Four posts hold a drone's battery deck 21 mm above its middle plate. From below, an M3 screw clamps an arm root and reaches 4 mm into the post. From above, an M3 screw through the deck reaches 6 mm in. Both must be removable many times with a hex key.

In a hard climb the battery presses on the deck with 47 N; assume that one post may take it all. Neighbouring parts leave a circle 9 mm across. On one of the posts a soft antenna clip is pushed over the outside, and we will size the clip to suit. Outdoor use, lowest sensible mass, 8,000 a year.

The load is small: 47 N on the ring left round an M3 thread in a 5 mm post, 12.6 mm², is under 4 MPa. So the thread sets the diameter, and 5 mm leaves 1 mm of wall outside it.

The post is turned from 6061-T6 bar and anodised. A plain round outside needs no milling and lets a clip slide on.

Both ends are alike, so it cannot be fitted upside down. Each is tapped M3 for 7.5 mm, which takes the 6 mm screw with room to spare, and drilled 9.5 mm deep to clear the tap. In a length of 21 mm the two drill points stop 0.5 mm apart. The outer edges have a 0.2 mm chamfer.

The model, in build123d:

```python
"""Short standoff."""

import math
from build123d import *

FOOT_H = 2.5
BRACE_T = 4.5
ARM_T = 6
PLATE_T = 3
ARM_Z = FOOT_H + BRACE_T
MOTOR_Z = ARM_Z + ARM_T
DECK_Z = MOTOR_Z + PLATE_T
LONG_POST, POST_D, POST_THREAD, POST_DRILL = 30, 5, 7.5, 9.5
TOP_Z = ARM_Z + LONG_POST
SHORT_POST = TOP_Z - DECK_Z


def turned(*points):
    """A half section (radius, z) in the XZ plane."""
    return Face(Wire.make_polygon([(r, 0, z) for r, z in points]))


def point_depth(d):
    """Length of a 118 degree drill's point."""
    return d / 2 / math.tan(math.radians(59))


length = SHORT_POST

end = [(0, POST_DRILL + point_depth(2.5)), (1.25, POST_DRILL), (1.25, POST_THREAD), (1.5, POST_THREAD), (1.5, 0), (POST_D / 2 - 0.2, 0), (POST_D / 2, 0.2)]
with BuildPart() as part:
    revolve(turned(*end, *[(r, length - z) for r, z in reversed(end)]), Axis.Z)

result = part.part
```
